- Purpose: lines the hollow centre of a robot's waist joint, keeping gear grease outside and the cable harness inside.
- Datum: floor of a pocket in the fixed cast-iron base; heights run upward on the joint's axis.
- Pocket: 70 mm bore, 10 mm deep, with a 60 mm opening below. A fixed reducer face closes it at 10 mm, over an O-ring round the pocket's mouth.
- Above that, the reducer's fixed bore is 61 mm and its turning bore 63 mm.
- A lip seal for a 60 mm shaft turns round this part between 120 and 128 mm.
- A turning cover lies at 133 mm.
- Harness: 29 mm bundle, twisting ±170°.
- Turning speed 200°/s; two shifts a day. 300 a year.

The seal sets the outside at 60 mm and the harness wants the largest bore that leaves a sound wall. I choose a 54 mm bore: the wall is 3 mm, and the 29 mm bundle has 12.5 mm free all round. The bore is chamfered by 1 mm at its lower end and 0.5 mm at its upper end so that they do not cut the harness.

C45 is turned from tube, then hardened where the lip runs and ground. Rubbing speed is only 3.5 rad/s × 30 mm ≈ 0.1 m/s, but dust under the lip would score soft steel.

The foot is a flange 10 mm thick, turned 0.08 mm larger than its 70 mm pocket and shrunk in. It needs no screws, and its top lies flush with the pocket's mouth under the reducer. At 132 mm long, the sleeve ends 1 mm below the turning cover. Its upper end tapers by 2 mm over 4 mm, to 56 mm across, to lead the seal on. For a 60 mm shaft the lead-in should start at 56 mm or less, or the lip may fold and let grease through to the harness; a short taper of 0.6 mm would start at 58.8 mm, which is 2.8 mm too wide. The taper begins at 128 mm, where the seal ends, so the lip runs on the full 60 mm. A 1 mm chamfer in the bore would meet this taper in a knife edge; the 0.5 mm one leaves a flat rim 0.5 mm wide.

CAD program (OpenSCAD, mm):

```openscad
// Waist sleeve.

$fn = 96;

SHRINK_FIT = 0.08;
J1_UNIT_LENGTH = 70;
SLEEVE_D = 60;
SLEEVE_BORE = 54;
SLEEVE_FLANGE_D = 70;
SLEEVE_FLANGE_T = 10;
TURRET_UNDER = 262;
GEARCASE_TOP = 315;

WAIST_SLEEVE_Z = TURRET_UNDER - J1_UNIT_LENGTH - SLEEVE_FLANGE_T;


module sleeve(d, bore_d, flange_d, flange_t, length) {
    r = d / 2;
    mouth = (d - bore_d) / 6;

    rotate_extrude()
        polygon([
            [bore_d / 2, mouth],
            [bore_d / 2 + mouth, 0],
            [flange_d / 2, 0],
            [flange_d / 2, flange_t],
            [r, flange_t],
            [r, length - 4],
            [r - 2, length],  // the taper leads the lip seal on
            [bore_d / 2 + mouth / 2, length],
            [bore_d / 2, length - mouth / 2]
        ]);
}


sleeve(SLEEVE_D, SLEEVE_BORE, SLEEVE_FLANGE_D + SHRINK_FIT, SLEEVE_FLANGE_T, GEARCASE_TOP - 1 - WAIST_SLEEVE_Z);
```
